A floating plate in a test socket receives a chip and lines it up with sprung contact tips. Datum: chip seat, plate raised; mm.
- Chip: 2.9 to 3.1 square, 0.75 to 1.0 thick, dropped in by tweezers. A 2.8 square boss presses it from above.
- Tips: 0.15 thick, four a side at 0.5 pitch, 1.33 out, tops at z −0.05. Centre probe 0.7.
- Their beams rise outward to z 0.32, at 5.2 to 5.8 out.
- Travel: 0.25 down, onto four pillars at 7.6 square pitch. These are 3.87 across at z −1.25, drafted 0.6°, tops at z 0.45.
- Springs 2.2 outside, in the pillars, push up at z 0.7.
- Four hooks hold it down at z 0.8: shanks 1.1 × 1.05 at (±7.55, ±6.0), barbs facing outward to y ±6.9.
- Surrounding well: 18.9 × 16.8, corners cut 2.1, joined by one 14.7 × 19. A round recess, radius 1.2 at y 9.5, is there to key the plate one way.
- Moulded diameters hold ±0.035. Load 14 N; 155 °C; 20,000 a year.

Position matters most here, so the plate is moulded in glass-filled PPS, which keeps its size in the oven.

The pocket is 3.12 mm square, 0.02 mm over the largest chip. That is less than the moulding tolerance, so the first mouldings must be gauged. Its walls are upright for 0.5 mm, then open as a funnel to 5.4 mm. Notches on all four sides admit tweezers. The chip rests on a diagonal cross, 0.05 mm proud of the floor. Tip slots 0.26 mm wide, with funnels below, keep the contacts in line.

Two diagonal sockets fit the pillars with 0.1 mm of play. With 0.035 mm each way on both diameters, 0.03 mm is left at worst. The other two have 0.2 mm, so they never fight the first pair. All four end at 0.7 mm, which gives the 0.25 mm travel.

Vaults under the plate clear the contact beams when it sinks. Each hook window is longer above a shoulder at 0.8 mm. That shoulder forms from above and below, so the tool needs no slides.

The part in CadQuery (millimetres):

```python
"""Guide plate."""

from math import radians, tan
import cadquery as cq

DRAFT = 0.6
PLAY, NIP = 0.2, 0.05  # running and close clearance
PITCH = 0.5
POCKET = 3.12
LANES = [(i - 1.5) * PITCH for i in range(4)]
SIDES = [90 * i for i in range(4)]
BASE_H = 10.5
BARB = 0.35
GUIDE, GUIDE_T, GUIDE_CUT = (18.7, 16.6), 1.9, 2.1
SLAB, SLAB_Y, SLAB_T = (13.6, 18.2), 0.2, 1
KEY_R, KEY_Y = 1, 9.5
MOUTH, MOUTH_STEP, POCKET_WALL, RELIEF_D, CROSS_W = 5.4, 6.1, 0.5, 0.7, 0.6
NOTCH_W, NOTCH_SPAN = 1.8, 5.8
TIP_SLOT, TIP_SLOT_R = (1, 0.26), 1.6
TIP_FUNNEL, VAULT_X, VAULT_W, VAULT_H = (0.4, 0.25), 1.8, 2.2, 0.7
WINDOW, WINDOW_X, WINDOW_Y, SHOULDER_T = (1.3, 1.9), 7.55, 6, 0.8
LABEL, LABEL_X, LABEL_DEPTH = (1.4, 8), -8.1, 0.15
INDEX_W, INDEX_DEPTH, INDEX_Y = 1.1, 1.5, -3.6
ARROW_R, ARROW_AT = 0.6, (-4.4, 0.75)  # points at pad 1
STROKE = 0.2  # of the contacts, when the plate lies on the pillars
FLOAT = NIP + STROKE
SEAT_Z = BASE_H - GUIDE_T
SLAB_Z = SEAT_Z - SLAB_T
DECK_TOP = 5.8
LEAD_IN = 0.25
PILLAR_D, PILLAR_PITCH, PILLAR_PLAY = 3.9, 7.6, 0.1
SOCKET_D = PILLAR_D - 2 * (SLAB_Z - FLOAT - DECK_TOP) * tan(radians(DRAFT))  # at its mouth, without play
PILLARS = [(x * PILLAR_PITCH / 2, y * PILLAR_PITCH / 2, 0) for x in (-1, 1) for y in (-1, 1)]
ROOT_X = 5.2
STEM_W = 0.6
PLUNGER_D = 0.7


def drafted(d, length):
    return d - 2 * length * tan(radians(DRAFT))


def tapered(d, start, end):
    """A drafted round on the z axis, d across at its start."""
    length = abs(end - start)
    cone = cq.Solid.makeCone(
        d / 2, drafted(d, length) / 2, length, cq.Vector(0, 0, start), cq.Vector(0, 0, end - start)
    )
    return cq.Workplane(obj=cone)


def funnel(slot, mouth, depth):
    """Lead-in across a slot that lies along x; its mouth is at z = 0."""
    return (
        cq.Workplane("YZ")
        .polyline([(-mouth / 2, 0), (mouth / 2, 0), (slot[1] / 2, depth), (-slot[1] / 2, depth)])
        .close()
        .extrude(slot[0] / 2, both=True)
    )


def turned(tool, angle):
    return tool.rotate((0, 0, 0), (0, 0, 1), angle)


outline = cq.Sketch().rect(*GUIDE).vertices().chamfer(GUIDE_CUT)
guide = cq.Workplane("XY").placeSketch(outline).extrude(GUIDE_T, taper=DRAFT)

# Pocket: upright walls, funnel, tweezer notches and corner reliefs
pocket_funnel = (
    cq.Workplane("XY", origin=(0, 0, POCKET_WALL))
    .rect(POCKET, POCKET)
    .workplane(offset=GUIDE_T - POCKET_WALL)
    .rect(MOUTH, MOUTH)
    .loft()
)
guide = (
    guide.cut(pocket_funnel)
    .cut(cq.Workplane("XY").rect(POCKET, POCKET).extrude(GUIDE_T))
    .cut(cq.Workplane("XY").rect(NOTCH_SPAN, NOTCH_W).extrude(GUIDE_T))
    .cut(cq.Workplane("XY").rect(NOTCH_W, NOTCH_SPAN).extrude(GUIDE_T))
    .cut(cq.Workplane("XY").rarray(POCKET, POCKET, 2, 2).circle(RELIEF_D / 2).extrude(GUIDE_T))
    .cut(
        cq.Workplane("XY")
        .pushPoints([(GUIDE[0] / 2, INDEX_Y)])
        .slot2D(2 * INDEX_DEPTH, INDEX_W)
        .extrude(GUIDE_T)
    )
    .cut(
        cq.Workplane("XY")
        .rarray(2 * WINDOW_X, 2 * WINDOW_Y - BARB, 2, 2)
        .rect(WINDOW[0], WINDOW[1] - BARB)
        .extrude(GUIDE_T)
    )
)

# Shoulders in the windows, for the base's barbs
guide = guide.cut(
    cq.Workplane("XY", origin=(0, 0, SHOULDER_T))
    .rarray(2 * WINDOW_X, 2 * WINDOW_Y, 2, 2)
    .rect(*WINDOW)
    .extrude(GUIDE_T)
)

top = cq.Workplane("XY", origin=(0, 0, GUIDE_T))
guide = (
    guide.cut(top.rect(MOUTH, MOUTH_STEP).extrude(-LABEL_DEPTH))
    .cut(top.pushPoints([(LABEL_X, 0)]).rect(*LABEL).extrude(-LABEL_DEPTH))
    .cut(top.pushPoints([ARROW_AT]).polygon(3, 2 * ARROW_R).extrude(-LABEL_DEPTH))
)

# Floor slab with its key and the slots that guide the tips
key = cq.Workplane("XY").pushPoints([(0, KEY_Y - KEY_R)]).slot2D(4 * KEY_R, 2 * KEY_R, 90).extrude(-SLAB_T)
slab = (
    cq.Workplane("XY")
    .pushPoints([(0, SLAB_Y)])
    .rect(*SLAB)
    .extrude(-SLAB_T)
    .union(key)
    .cut(cq.Workplane("XY").circle((PLUNGER_D + PLAY) / 2).extrude(-SLAB_T))
)
tip_slots = cq.Workplane("XY").pushPoints([(TIP_SLOT_R, y) for y in LANES]).rect(*TIP_SLOT).extrude(-SLAB_T)
for side in SIDES:
    slab = slab.cut(turned(tip_slots, side))
guide = guide.union(slab)

# The chip is clamped on a cross that stands proud of the pocket's floor
clearance = cq.Workplane("XY").rect(POCKET, POCKET).extrude(-NIP)
arm = cq.Workplane("XY").rect(2 * POCKET, CROSS_W).extrude(-NIP)
for turn in (45, -45):
    clearance = clearance.cut(turned(arm, turn))
guide = guide.cut(clearance)

# Underside: funnels for the tips, and vaults over the contacts' beams
lead_in = funnel(TIP_SLOT, *TIP_FUNNEL)
end = ROOT_X + STEM_W + LEAD_IN
vault = (
    cq.Workplane("XZ")
    .polyline([(VAULT_X, -SLAB_T), (end, -SLAB_T), (end, VAULT_H), (ROOT_X, VAULT_H)])
    .close()
    .extrude(VAULT_W / 2, both=True)
)
for side in SIDES:
    for y in LANES:
        guide = guide.cut(turned(lead_in.translate((TIP_SLOT_R, y, -SLAB_T)), side))
    guide = guide.cut(turned(vault, side))

# Sockets for the carrier's pillars: a diagonal pair fits closely and centres the pocket on the tips
for place, play in zip(PILLARS, (PILLAR_PLAY, PLAY, PLAY, PILLAR_PLAY)):
    guide = guide.cut(tapered(SOCKET_D + play, -SLAB_T, VAULT_H).translate(place))

result = guide
```
